This part carries the bending joint of a prosthetic hand's wrist. Datum: the wrist's turning axis and the flat top of the coupling below, whose body is 36.4 mm across.

- Coupling: four M2.5 screws at (±12.2, ±6.5) and two 2 mm pins at (±14.9, 0).
- Pivot: a 3 mm pin along x, 13.7 mm up. The tilting rocker on it fills x up to ±6.3, and again from ±9.6 to ±12. Its flat underside lies 3.3 mm above the pivot and must be stopped just past 30° each way.
- The rocker's blade, 7.2 mm wide, sweeps a radius of 12.5 mm about the pivot. A 2.7 mm cable passes in front of it, near y = -8, and needs room to move.
- A lock slide runs along y on a plane 2.7 mm up. Its two springs push on this part at y = -5.5, x = ±8.05, 3.85 mm up.

The pin pulls upward with 5 kN at worst. Sweat may reach it. We need 250 a year.

The pin's 5 kN decides the material. The gaps in the rocker leave room for two ears, each 2.9 mm thick, so the pin bears on them with 5000 / (2 × 2.9 × 3) = 290 MPa. That asks for steel: 42CrMo4, nickel-plated against sweat.

A turned disc, 36 mm across and 2.7 mm thick under the slide, is the blank's foot, and the ears are milled from the same piece, so no joint lies in the load path. Their tops slope at 31.5° and are rounded at the crest. The rocker's underside comes to rest flat on these shoulders, 1.5° past its locked position, so the lock always reaches its notch first. The ears' front edges at y = -5.5 also take the springs.

The blade dips 1.5 mm below the disc's top, so a window 8.8 mm wide runs from y = -11.5 to 8. It leaves 0.8 mm beside the blade and lets the cable through in front. The pin's bore is reamed through both ears at 3.03 mm.

The part in FreeCAD (millimetres):

```python
"""Wrist base. The coupling's flat top, the datum for heights, lies at z = 21.3 here."""

import FreeCAD as App
import Part
from FreeCAD import Vector
from math import cos, radians, tan

X = Vector(1, 0, 0)
Z = Vector(0, 0, 1)
SIDES = (1, -1)
PLAY = 0.03
LOCATOR_SLIP = 2.1
BODY_TOP = 21.3
WRIST_D = 36
BASE_TOP = 24
WRIST_Z = 35
WRIST_SWING = 30
WRIST_STOP = WRIST_SWING + 1.5  # the stops lie a little past the outer notches, so that the bolt always finds them
EAR_X, EAR_Y = (6.5, 9.4), 5.5
ROCKER_Z = 38.3
BLADE_WAY = 8
PIN_D = 3
HARNESS_WAY = -11.8
WRIST_SCREWS = [(i * 12.2, j * 6.5) for i in SIDES for j in SIDES]
BASE_PINS = [(s * 14.9, 0) for s in SIDES]


def bore(shape, at, way, d, depth, mouth=0):
    """Drill a hole, with a 45 degree chamfer out to the mouth's diameter."""
    shape = shape.cut(Part.makeCylinder(d / 2, depth, at, way))
    if mouth:
        shape = shape.cut(Part.makeCone(mouth / 2, d / 2, (mouth - d) / 2, at, way))
    return shape


STOP_GAP = ROCKER_Z - WRIST_Z
thickness = BASE_TOP - BODY_TOP

apex = WRIST_Z + STOP_GAP / cos(radians(WRIST_STOP))
shoulder = apex - EAR_Y * tan(radians(WRIST_STOP))

base = Part.makeCylinder(WRIST_D / 2, thickness, Vector(0, 0, BODY_TOP))
slot = Part.makeBox(8.8, BLADE_WAY - HARNESS_WAY - 0.3, thickness, Vector(-4.4, HARNESS_WAY + 0.3, BODY_TOP))
slot = slot.makeFillet(3.2, [e for e in slot.Edges if e.BoundBox.ZLength > 1])
base = base.cut(slot)

# The ears' sloping shoulders stop the rocker
for x in (EAR_X[0], -EAR_X[1]):
    profile = Part.makePolygon([
        Vector(x, EAR_Y, BASE_TOP),
        Vector(x, EAR_Y, shoulder),
        Vector(x, 0, apex),
        Vector(x, -EAR_Y, shoulder),
        Vector(x, -EAR_Y, BASE_TOP),
        Vector(x, EAR_Y, BASE_TOP),
    ])
    ear = Part.Face(profile).extrude(X * (EAR_X[1] - EAR_X[0]))
    ear = ear.makeFillet(4, [e for e in ear.Edges if e.CenterOfMass.z > apex - 0.01])
    base = base.fuse(ear)
base = base.removeSplitter()

for x, y in WRIST_SCREWS:
    base = bore(base, Vector(x, y, BASE_TOP), -Z, 2.7, thickness)
base = bore(base, Vector(EAR_X[1], 0, WRIST_Z), -X, PIN_D + PLAY, 2 * EAR_X[1], 3.5)
for x, y in BASE_PINS:
    base = bore(base, Vector(x, y, BODY_TOP), Z, LOCATOR_SLIP, thickness, LOCATOR_SLIP + 0.4)

result = base
Part.show(result)
```
